The wrist of a palletizing robot hangs on the forearm's nose, held level by a rod, and carries the drive that turns the gripper. Datum: wrist pivot; x forward, z up, y toward the rod.

- Nose: 58 mm round, y = ±36. A 30 mm trunnion enters from each side; its 53 mm flange takes six M4 screws on a 40 mm circle.
- Rod: 15 mm pin at x = 174, z = 166, gripped over 22 mm, rod eye from y = 77.
- Reducer, axis vertical at x = 124, hangs from a face at z = −19: spigot 92 × 6, rim 114, twelve M5 on 105.
- Motor on the same axis, 42 mm above that face: pilot 40 × 2, four M4 on 63. Its pinion runs through an 18 × 30 × 7 seal.
- On the top face, z = 16: three cable clips, on M6 screws at x, y = 63, 2; 64, −40 and 152, −38, and two M6 plugs for the reducer's grease.
- A 6 mm zeroing pin comes up through the tool flange, under the reducer, at x = 63, y = 0.
- Loads: 981 N down, up to 150 mm off the reducer's axis; 280 N m about the pivot, 3.6 kN along the rod, 99 N m from the drive.
- Every kilogram counts here. IP54.
- 300 a year.

The housing joins a fork, a drive seat and a tall horn, so it is cast in one piece. Weight at the arm's end loads every drive behind it, hence A356 aluminium. Sand moulds and cores suit the number.

The ears are 54 mm round and 14 mm thick, with 76 mm between them, which leaves 2 mm on each side of the nose. One 30 mm bore runs through both, so the trunnions line up.

The drive seat is a flat body between ears and front. Reducer spigot, seal and motor pilot are bored on one axis. The spigot's bore is 0.5 mm deeper than the spigot, so the reducer seats on its rim alone.

The rod pulls 166 mm above the pivot and to one side. Two legs form a triangle up to the eye and carry that pull mostly along their length. They lean outward to put the eye's face at y = 75, 2 mm from the rod. The front leg is about 22 mm wide and has a gusset against sideways bending.

The model, in FreeCAD:

```python
"""Wrist housing. The origin is the wrist pivot, but forward is -x here: the brief's x = 174 is x = -174."""

import math
import FreeCAD as App
import Part
from FreeCAD import Vector

FRONT_ARM = (-174, 166)  # x, z from the wrist pivot to the horn's pin
TOOL_X = -124
DRAFT = 1.5  # degrees
STOCK = 3  # on cast faces that are machined
BLEND = 2.5  # in cast corners; twice as much at heavy ones
LEAD = 0.8  # lead-in chamfer
POINT = 140  # drills' point angle
PITCH = {3: 0.5, 4: 0.7, 5: 0.8, 6: 1, 8: 1.25, 10: 1.5, 12: 1.75}
CORE = {3: 2.5, 4: 3.3, 5: 4.2, 6: 5, 8: 6.8, 10: 8.5, 12: 10.2}
DOWEL = 6
WRIST_SEAL = (18, 30, 7)
SEAL_30 = (30, 47, 7)
RV_FLANGE = 21
WRIST_RV = {"top": RV_FLANGE + 2 * 8 + 1.5 + 11.5, "spigot": (92, 44), "case_pcd": 105, "case_angles": range(15, 360, 30), "case_screw": 5}
SPIGOT_RELIEF = 0.5  # behind the spigot of a case that seats on its flange
WRIST_SERVO = {"pilot": 40, "pilot_high": 2, "pcd": 63, "screw": 4}
WRIST_CLIPS = [(-63, 2), (-64, -40), (-152, -38)]  # for the bundle, the gripper's socket and its air union
EYE_D, EYE_THICK, PIN_D = 50, 22, 15
CRANK_Y = 114  # middle of the crank that holds the rod's other end
ROD_EYE_WIDE = 24
ROD_GAP = 2
ROD_OFFSET = EYE_THICK / 2 + ROD_GAP + ROD_EYE_WIDE / 2  # from a horn's middle to its rod's
WRIST_FRONT, WRIST_HALF, WRIST_Z = -188, 58, (-15, 16)
EAR_D, EAR_Y, FORK_X, FORK_CORNER = 54, (38, 52), -48, 10
WRIST_CAP_PCD = 40
TRUNNION_D = SEAL_30[0]
WRIST_SEAT_D, WRIST_SEAT_Z, WRIST_PAD, WRIST_PAD_Z = 113, -19, 58, 23
WRIST_CHAMBER = (84, -4)  # diameter and roof
WRIST_HORN_Y, WRIST_HORN_THICK, WRIST_LEG = CRANK_Y - 2 * ROD_OFFSET, 16, 25
FLANGE_PCD = 122
UP = Vector(0, 0, 1)
DOWN = Vector(0, 0, -1)
NEAR = Vector(0, -1, 0)
FAR = Vector(0, 1, 0)
REAR = Vector(1, 0, 0)


def polar(radius, angle, x=0, y=0):
    return x + radius * math.cos(math.radians(angle)), y + radius * math.sin(math.radians(angle))


def ring(pcd, angles, x=0, y=0):
    return [polar(pcd / 2, a, x, y) for a in angles]


def spaced(count, first=0):
    return [first + 360 * k / count for k in range(count)]


def at_z(points, z):
    return [(x, y, z) for x, y in points]


def at_y(points, y):
    return [(x, y, z) for x, z in points]


def outline(corners, inset=0):
    """A wire through counterclockwise corners (x, y) or (x, y, radius), with its sides moved inwards by inset."""
    bends = []
    for k, (x, y, *radius) in enumerate(corners):
        before, after = corners[k - 1], corners[(k + 1) % len(corners)]
        u = Vector(x - before[0], y - before[1], 0).normalize()
        v = Vector(after[0] - x, after[1] - y, 0).normalize()
        half = math.atan2(u.cross(v).z, u.dot(v)) / 2  # negative at a corner that points inwards
        inward = Vector(-u.y - v.y, u.x + v.x, 0).normalize()
        corner = Vector(x, y, 0) + inward * (inset / math.cos(half))
        if radius:
            r = math.copysign(radius[0], half) - inset
            reach = r * math.tan(half)
            bends.append((corner - u * reach, corner + inward * (r / math.cos(half) - r), corner + v * reach))
        else:
            bends.append((corner,))
    edges = []
    for bend, following in zip(bends, bends[1:] + bends[:1]):
        if len(bend) > 1:
            edges.append(Part.Arc(*bend).toShape())
        edges.append(Part.LineSegment(bend[-1], following[0]).toShape())
    return Part.Wire(edges)


def turned(profile, base, way):
    """A solid of revolution from a profile (diameter, height), standing on base along way."""
    points = [Vector(d / 2, 0, z) for d, z in profile]
    solid = Part.Face(Part.makePolygon(points + points[:1])).revolve(Vector(0, 0, 0), UP, 360)
    solid.Placement = App.Placement(base, App.Rotation(UP, way))
    return solid


def drafted(corners, above, below=0, draft=DRAFT):
    """An outline on the parting plane z = 0, drawn out to both sides with draft."""
    wires = []
    for height in ([-below] if below else []) + [0, above]:
        wire = outline(corners, abs(height) * math.tan(math.radians(draft)))
        wire.translate(Vector(0, 0, height))
        wires.append(wire)
    return Part.makeLoft(wires, True, True)


def boss(d, y0, y1, parting, x=0, z=0):
    """A cast round boss across the arm, widest at the parting."""
    slope = 2 * math.tan(math.radians(DRAFT))
    sides = [(d - slope * abs(y - parting), y) for y in (y0, parting, y1)]
    return turned([(0, y0), *sides, (0, y1)], Vector(x, 0, z), FAR)


def holes(profile, points, way):
    """The tools for a group of like holes."""
    return [turned(profile, Vector(*p), way) for p in points]


def drilled(d, deep):
    """The end of a profile: a drill's hole with its point."""
    return [(d, deep), (0, deep + d / 2 / math.tan(math.radians(POINT / 2)))]


def tapped(points, way, d, depth, through=False):
    """through: True, or the depth to which the core hole runs on."""
    if through is True:
        floor = [(0, depth)]
    else:
        floor = [(CORE[d], depth), *drilled(CORE[d], through or depth + 2 * PITCH[d])]
    return holes([(0, 0), (d, 0), (d, depth), *floor], points, way)


def reamed(points, way, d, depth, through=False):
    lead = 0.4
    floor = [(0, depth)] if through else [(d - 0.2, depth), *drilled(d - 0.2, depth + 1)]
    return holes([(0, 0), (d + 2 * lead, 0), (d, lead), (d, depth), *floor], points, way)


def spot(points, way, d, above):
    """A flat floor; above clears the stock over it."""
    return holes([(0, -above), (d, -above), (d, 0), (0, 0)], points, way)


def seat(point, way, d, depth, lead=LEAD):
    mouth = [(d + 2 * lead, 0), (d, lead)] if lead else [(d, 0)]
    return holes([(0, 0), *mouth, (d, depth), (0, depth)], [point], way)


def block(x, y, z):
    """A box between two values each of x, y and z."""
    return Part.makeBox(x[1] - x[0], y[1] - y[0], z[1] - z[0], Vector(x[0], y[0], z[0]))


CORNERS = spaced(4, 45)
WRIST_PARTING = WRIST_HORN_Y - EYE_THICK / 2 + 3
WRIST_PILOT_FLOOR = WRIST_PAD_Z - WRIST_SERVO["pilot_high"] - 1
FORK_CHEEK_FROM = FORK_X + 6
WRIST_PLUGS = [(TOOL_X + a, -36) for a in (-14, 14)]
WRIST_HOLES = {
    "pin": reamed(at_y([FRONT_ARM], WRIST_HORN_Y + EYE_THICK / 2), NEAR, PIN_D, EYE_THICK, through=True),
    "trunnions": seat((0, EAR_Y[1], 0), NEAR, TRUNNION_D, 2 * EAR_Y[1], lead=0.5),
    "near lead-in": seat((0, -EAR_Y[1], 0), FAR, TRUNNION_D, 1, lead=0.5),
    "zeroing hole": reamed([(TOOL_X + FLANGE_PCD / 2, 0, WRIST_Z[0])], UP, DOWEL, 10),  # a pin goes into it through the flange's clocking hole
    "near cap screw": tapped(at_y(ring(WRIST_CAP_PCD, spaced(6, 30)), -EAR_Y[1]), FAR, 4, EAR_Y[1] - EAR_Y[0], through=True),
    "far cap screw": tapped(at_y(ring(WRIST_CAP_PCD, spaced(6, 30)), EAR_Y[1]), NEAR, 4, EAR_Y[1] - EAR_Y[0], through=True),
    "case seat": seat((TOOL_X, 0, WRIST_SEAT_Z), UP, WRIST_RV["spigot"][0], WRIST_RV["top"] - WRIST_RV["spigot"][1] + SPIGOT_RELIEF),
    "chamber": seat((TOOL_X, 0, WRIST_SEAT_Z), UP, WRIST_CHAMBER[0], WRIST_CHAMBER[1] - WRIST_SEAT_Z, lead=0),
    "seal": seat((TOOL_X, 0, WRIST_CHAMBER[1]), UP, WRIST_SEAL[1], WRIST_PILOT_FLOOR - 2 - WRIST_CHAMBER[1]),
    "shaft way": seat((TOOL_X, 0, WRIST_PILOT_FLOOR - 2), UP, WRIST_SEAL[1] - 4, 2, lead=0),
    "motor pilot": seat((TOOL_X, 0, WRIST_PAD_Z), DOWN, WRIST_SERVO["pilot"], WRIST_PAD_Z - WRIST_PILOT_FLOOR, lead=0),
    "case screw": tapped(at_z(ring(WRIST_RV["case_pcd"], WRIST_RV["case_angles"], TOOL_X), WRIST_SEAT_Z), UP, WRIST_RV["case_screw"], 12),
    "motor screw": tapped(at_z(ring(WRIST_SERVO["pcd"], CORNERS, TOOL_X), WRIST_PAD_Z), DOWN, WRIST_SERVO["screw"], 9),
    "grease plug": tapped(at_z(WRIST_PLUGS, WRIST_Z[1]), DOWN, 6, 10, through=WRIST_Z[1] - WRIST_CHAMBER[1] + 1),
    "clip screw": tapped(at_z(WRIST_CLIPS, WRIST_Z[1]), DOWN, 6, 12),
}


def wrist_body():
    """The seat of the drive, with the fork; it has draft up and down from the pivot's height."""
    plan = [(WRIST_FRONT, -WRIST_HALF, 34), (TOOL_X + 30, -WRIST_HALF, 100), (-EAR_D / 2, -EAR_Y[1] + 1), (-10, -EAR_Y[1] + 1), (-10, -EAR_Y[0] + 2), (FORK_X, -EAR_Y[0] + 2, 6),
            (FORK_X, EAR_Y[0] - 2, 6), (-10, EAR_Y[0] - 2), (-10, EAR_Y[1] - 1), (-EAR_D / 2 - 6, EAR_Y[1] - 1), (-EAR_D / 2 - 30, WRIST_HALF), (WRIST_FRONT, WRIST_HALF, 5)]
    body = drafted(plan, WRIST_Z[1], -WRIST_Z[0])
    ends = [e for e in body.Edges if e.BoundBox.ZLength < 0.01 and abs(e.CenterOfMass.z) > 1]
    body = body.makeFillet(2.5, ends)
    drive_seat = Part.makeCone(WRIST_SEAT_D / 2, (WRIST_SEAT_D + 1.2) / 2, STOCK - WRIST_SEAT_Z, Vector(TOOL_X, 0, WRIST_SEAT_Z - STOCK))
    pad = drafted([(*polar(WRIST_PAD / math.sqrt(2) + 0.5, a, TOOL_X), 2) for a in CORNERS], WRIST_PAD_Z + 2)
    body = body.fuse(drive_seat).fuse(pad)
    for way in (NEAR, FAR):
        body = body.fuse(Part.makeCylinder(EAR_D / 2, EAR_Y[1] - EAR_Y[0] + 3, way * (EAR_Y[0] - 1.5), way))
    return body.removeSplitter()


def wrist_outside():
    x, z = FRONT_ARM
    near, far = WRIST_HORN_Y - EYE_THICK / 2, WRIST_HORN_Y + EYE_THICK / 2
    frame = [(WRIST_FRONT + 3, WRIST_Z[1] - 6), (-22, WRIST_Z[1] - 6), (-9, 22), (x + 19, z - 2), (x - 13, z - 2)]
    window = [(WRIST_FRONT + WRIST_LEG, WRIST_Z[1] + 6, 5), (-50, WRIST_Z[1] + 6, 6), (WRIST_FRONT + WRIST_LEG, z - 42, 8)]
    legs = drafted(frame, 20, 20).cut(drafted(window, 20, 20, -DRAFT))
    legs = legs.transformed(App.Placement(Vector(0, WRIST_PARTING, 0), App.Rotation(REAR, 90)).toMatrix())

    # the legs lean back to the rod's plane
    lean = outline([(WRIST_HALF - WRIST_HORN_THICK - 1, 0), (WRIST_HALF - 3, 0), (WRIST_HALF - 3, 22, 30), (far - 2, z - 30, 30), (far - 2, z), (near + 1, z), (near + 1, z - 30, 30), (WRIST_HALF - WRIST_HORN_THICK - 1, 50, 60)])
    lean = Part.Face(lean).extrude(Vector(0, 0, 440))
    lean = lean.transformed(App.Placement(Vector(-220, 0, 0), App.Rotation(Vector(1, 1, 1), 120)).toMatrix())
    horn = legs.common(lean).removeSplitter()
    horn = horn.fuse(boss(EYE_D - 4, near - 2, far + 2, WRIST_PARTING, x, z)).removeSplitter()

    def at_root(p):
        """Whether a point is on the lower side of the eye's boss, where the legs run into it."""
        radius = (EYE_D - 4) / 2 - math.tan(math.radians(DRAFT)) * abs(p.y - WRIST_PARTING)
        return p.z < z - 2 and abs(math.hypot(p.x - x, p.z - z) - radius) < 0.01

    horn = horn.makeFillet(BLEND, [e for e in horn.Edges if all(at_root(p) for p in e.discretize(5))])

    sections = []
    for height, y0, y1, thick in ((WRIST_Z[1] - 6, -30, WRIST_HALF - 8, 15), (z - 20, near + 4, near + 5, 9)):  # a gusset stiffens the front leg
        x0, x1 = WRIST_FRONT + 11 - thick / 2, WRIST_FRONT + 11 + thick / 2
        sections.append(Part.makePolygon([Vector(*p, height) for p in ((x0, y0), (x1, y0), (x1, y1), (x0, y1), (x0, y0))]))
    horn = horn.fuse(Part.makeLoft(sections, True, True)).removeSplitter()
    return horn.fuse(wrist_body()).removeSplitter()


def make_wrist_housing():
    x, z = FRONT_ARM
    far = WRIST_HORN_Y + EYE_THICK / 2
    wrist = wrist_outside()
    wrist = wrist.cut(block((x - EYE_D, x + EYE_D), (far, far + 10), (z - EYE_D, z + EYE_D)))
    wrist = wrist.cut(block((TOOL_X - 70, TOOL_X + 70), (-70, 70), (WRIST_SEAT_Z - 2 * STOCK, WRIST_SEAT_Z)))
    wrist = wrist.cut(block((TOOL_X - 32, TOOL_X + 32), (-32, 32), (WRIST_PAD_Z, WRIST_PAD_Z + 2 * STOCK)))

    # the fork's cheeks
    cheeks = outline([(a * -FORK_CHEEK_FROM, b * EAR_Y[0], FORK_CORNER) for a, b in ((-1, -1), (1, -1), (1, 1), (-1, 1))])
    cheeks.translate(Vector(0, 0, -EAR_D / 2 - 1))
    wrist = wrist.cut(Part.Face(cheeks).extrude(Vector(0, 0, EAR_D + 2)))

    spots = [
        spot(at_y([FRONT_ARM], WRIST_HORN_Y - EYE_THICK / 2), FAR, EYE_D, STOCK),
        spot([(0, -EAR_Y[1], 0)], FAR, EAR_D + 2, 10),
        spot([(0, EAR_Y[1], 0)], NEAR, EAR_D + 2, 10),
    ]
    for tools in [*spots, *WRIST_HOLES.values()]:
        wrist = wrist.cut(tools)
    return wrist.removeSplitter()


result = make_wrist_housing()
Part.show(result)
```
